- Job: carries the left end of a sprung bumper hoop under a 380 kg indoor vehicle.
- Datum: floor under the rear axle's middle; X forward, Y left, Z up.
- Hoop end: a 1.5 mm band whose outer face is at Y 370. It has four M6 screws at X 319 and 400, Z 56 and 128. Its foam pad ends at X 421.
- Above: two chassis tubes cross the vehicle with flat undersides at Z 281, over X 147 to 307 and X 400 to 560, out to Y 378.
- Ahead: a 3 mm cross sheet at X 417 to 420 ends at Y 370 above Z 147.
- Room: rear tyre from X 160 backward; side panel inside at Y 382; stay 25 off the floor.
- Load: 150 N sideways at the hoop's nose, 785 ahead of the screws, all taken on this side.
- 150 a year.

The load makes 150 × 0.785 = 118 Nm about a vertical axis. Over the 81 mm between the screw pairs that is 1,450 N at each pair, acting 189 mm below the tubes.

A flat 5 mm plate held along the 65 mm it shares with the rear tube would see 1,450 × 189 / 271 mm³, about 1,000 MPa, and fold. So the rear edge is bent inward as a flange, 90 wide at the tube and 40 at the foot. At its top it brings the stress to 1,450 × 189 / 6,750 = 41 MPa.

Laser-cut and folded S235, 5 mm, needs no tooling and welds to the tubes and the cross sheet. The plate runs from Z 32 to 281 and from X 242 to 420. It lies outside the band, with its inner face at Y 370. Four 6.6 mm holes take the screws.

CAD program (FreeCAD, mm):

```python
"""Left bumper bracket. Here x runs to the rear and y to the right: the brief's X and Y with their signs changed; the origin and z are the same."""

import math
import FreeCAD as App
import Part
from FreeCAD import Vector

PLATE_T = 5
CLEAR = {3: 3.4, 4: 4.5, 5: 5.5, 6: 6.6, 8: 9, 10: 11, 12: 13.5}  # clearance holes, ISO 273
FORK_Z = 311
TUNNEL = (160, 60, 3)
BRACKET_X, BRACKET_Y, BRACKET_Z = (-420, -242), 375, 32
BUMPER_SCREWS = [(x, z) for x in (-400, -319) for z in (56, 128)]


def holes(d, points, way, depth):
    """Holes that enter at the points and run along way."""
    return [Part.makeCylinder(d / 2, depth + 1, p - way * 0.5, way) for p in points]


side = -1

(x0, x1), z0, z1, y = BRACKET_X, BRACKET_Z, FORK_Z - TUNNEL[1] / 2, BRACKET_Y
r_in = PLATE_T
r_out = r_in + PLATE_T
xc, yc = x1 - r_out, y - r_out  # bend axis
c45 = math.cos(math.radians(45))


def at(x, y):
    return Vector(x, side * y, z0)


# Plate against the bumper, with its bend
profile = Part.Wire([
    Part.LineSegment(at(x0, y), at(xc, y)).toShape(),
    Part.Arc(at(xc, y), at(xc + r_out * c45, yc + r_out * c45), at(x1, yc)).toShape(),
    Part.LineSegment(at(x1, yc), at(x1 - PLATE_T, yc)).toShape(),
    Part.Arc(at(x1 - PLATE_T, yc), at(xc + r_in * c45, yc + r_in * c45), at(xc, y - PLATE_T)).toShape(),
    Part.LineSegment(at(xc, y - PLATE_T), at(x0, y - PLATE_T)).toShape(),
    Part.LineSegment(at(x0, y - PLATE_T), at(x0, y)).toShape(),
])
plate = Part.Face(profile).extrude(Vector(0, 0, z1 - z0))

# Flange with a slanted free edge
corners = [(yc, z0), (yc, z1), (y - 90, z1), (y - 40, z0)]
points = [Vector(x1 - PLATE_T, side * v, z) for v, z in corners]
flange = Part.Face(Part.makePolygon(points + points[:1])).extrude(Vector(PLATE_T, 0, 0))

part = plate.fuse(flange).removeSplitter()
part = part.cut(holes(CLEAR[6], [Vector(x, side * y, z) for x, z in BUMPER_SCREWS], Vector(0, -side, 0), PLATE_T))

result = part
Part.show(result)
```
